Three current bars slide into a terminal block from behind. This piece closes the block and keeps the bars home when someone pushes hard on a wire or screwdriver.
Datum: the block's rear face, at its floor.
- Seat in the block: 15.6 mm wide, 1.2 mm deep, from 1.4 mm high upward.
- Two studs, 1.2 mm diameter, at 2.05 mm either side of centre, 6.3 mm high.
- The bars' rear faces lie 6.55 mm forward, at 5.25 mm pitch, the middle one on centre.
- Spring tongues stick out 0.7 mm behind the bars, between 2.1 and 2.6 mm high, and must stay free.
- A housing wall stands right behind, up to 8.15 mm high.
- Load: 50 N rearward on any one bar.
- Flame-retardant; warm from soldering and from 8 A.
- No screws or glue. 400,000 a year, two per relay.

The 50 N should reach the housing wall in a straight line, without bending the plate. Each bar therefore gets its own rib, running forward from a 1.2 mm plate to the bar's rear face. A rib's tip is about 1.1 x 4.5 mm, so 50 N gives roughly 10 MPa. The ribs start 2.9 mm above the floor, clear of the spring tongues.

The plate is 15.4 mm wide and ends 8 mm up, so nearly all of it backs onto the housing wall. Two 1.1 mm holes press over the 1.2 mm studs. That grip only holds the piece until the terminal is in its housing; the wall takes the working load.

Flame-retardant polyamide 6 suits the heat. With every feature along one direction, a simple two-plate injection mould is enough.

CAD program (CadQuery, mm):

```python
"""Terminal back. Closes the chambers; its ribs hold the bars home and pass a wire's push on to the body.
y = 0 is the housing wall, 0.05 mm behind the block's rear face; forward is -y."""

import math

import cadquery as cq

DRAFT = 0.5
PLAY = 0.1
POLE = 5.25
PLUG_W = 15.6
PLUG_T = 1.2
PLUG_LO = 1.5
PLUG_HI = 8
STUD_HOLE = 1.1
STUDS = [(-2.05, 6.3), (2.05, 6.3)]
BAR_T = 0.8
LEG_Y = -6.6
LEAF_T = 0.45
LEAF_R = 1.8
LEAF_L = 15.3
LEAF_TIP = (-12.1, 8.6)
LEAN = 20
ANCHOR_L = 7.9
ANCHOR_LEAN = 13


def foot_height():
    """The height of a clamp spring's foot, on its middle line: clamping leg, loop, anchor leg, knee and foot."""
    radius = LEAF_R + LEAF_T / 2
    lean, anchor_lean = math.radians(LEAN), math.radians(ANCHOR_LEAN)
    leg = -LEAF_L * math.cos(lean)
    loop = -radius * (math.sin(lean) + math.sin(anchor_lean))
    anchor = ANCHOR_L * math.cos(anchor_lean)
    knee = radius * (1 - math.sin(anchor_lean))
    return LEAF_TIP[1] + leg + loop + anchor + knee


back = (
    cq.Workplane("XZ", origin=(0, -PLAY / 2, 0))
    .moveTo(0, (PLUG_LO + PLUG_HI) / 2)
    .rect(PLUG_W - 2 * PLAY, PLUG_HI - PLUG_LO)
    .pushPoints(STUDS)
    .circle(STUD_HOLE / 2)
    .extrude(PLUG_T)
    .faces("<Y")
    .edges("%CIRCLE")
    .chamfer(2 * PLAY)
)

rib_lo = foot_height() - LEAF_T / 2 + BAR_T  # above the springs' tongues
rib_hi = PLUG_HI - 0.5
ribs = (
    cq.Workplane("XZ", origin=(0, -PLUG_T, 0))
    .pushPoints([(x, (rib_lo + rib_hi) / 2) for x in (-POLE, 0, POLE)])
    .rect(PLUG_T, rib_hi - rib_lo)
    .extrude(-LEG_Y - PLUG_T, taper=DRAFT)
)

result = back.union(ribs)
```
